Behind the ring magnet of a small fan motor, a part is needed that closes the magnetic circuit and holds the magnet against spinning loads at 12,000 rpm, 200,000 times a year. The magnet is 31.3 mm outside, 18 mm long, glued in and flush with the open end, which is the datum; the stator reaches 18.7 mm in from there, and its central collar, 7.7 mm in radius, reaches 21 mm. A plastic hub of 17.4 mm outside radius at its closed end is moulded round the part and must lock to it, with a plastic boss 6.4 mm across for a 3 mm shaft in the centre and a 1 mm plastic layer inside the closed end, and cooling air must leave the motor through that end.

The circuit needs soft steel and the hub leaves little room, so I draw a cup from 0.8 mm DC01, 33 mm outside. Its 31.4 mm bore leaves a thin glue gap round the magnet, and the steel takes the spinning load in hoop tension.

At 25 mm high, the inside ends at 24.2 mm. The plastic layer then still clears the stator's collar by 2.2 mm. The blank is about 65 mm across, twice the cup's diameter, which is too much for one safe draw; it takes two. The inside corner radius is 2.4 mm, three times the sheet, to let the steel flow.

The closed end has a 6 mm centre hole for the shaft's plastic and four 2.5 mm holes through which the hub's plastic locks. Eight 3.6 mm vents further out pass the air. The webs between holes are at least 1.25 mm, about one and a half times the sheet.

CAD program (CadQuery, mm):

```python
"""Rotor cup. Open at z = 0. The hub's plastic runs through the inner holes in its top; the outer ones vent the motor."""

import cadquery as cq

CUP_D, CUP_T, CUP_H, CUP_CORNER, CUP_HOLE = 33, 0.8, 25, 2.4, 6
KEY_HOLE, KEY_R, KEY_HOLES = 2.5, 5.5, 4
VENTS, VENT_D, VENT_R = 8, 3.6, 10.2
CUP_BORE = CUP_D - 2 * CUP_T


def dome(d, z0, z1, corner):
    """A round plug from z0 to z1 with its top edge rounded."""
    return (
        cq.Workplane("XY", origin=(0, 0, z0))
        .circle(d / 2)
        .extrude(z1 - z0)
        .faces(">Z")
        .edges()
        .fillet(corner)
    )


holes = (
    cq.Workplane("XY")
    .circle(CUP_HOLE / 2)
    .extrude(CUP_H)
    .polarArray(KEY_R, 0, 360, KEY_HOLES)
    .circle(KEY_HOLE / 2)
    .extrude(CUP_H)
    .polarArray(VENT_R, 180 / VENTS, 360, VENTS)
    .circle(VENT_D / 2)
    .extrude(CUP_H)
)

cup = (
    dome(CUP_D, 0, CUP_H, CUP_CORNER + CUP_T)
    .cut(dome(CUP_BORE, 0, CUP_H - CUP_T, CUP_CORNER))
    .cut(holes)
)

result = cup
```
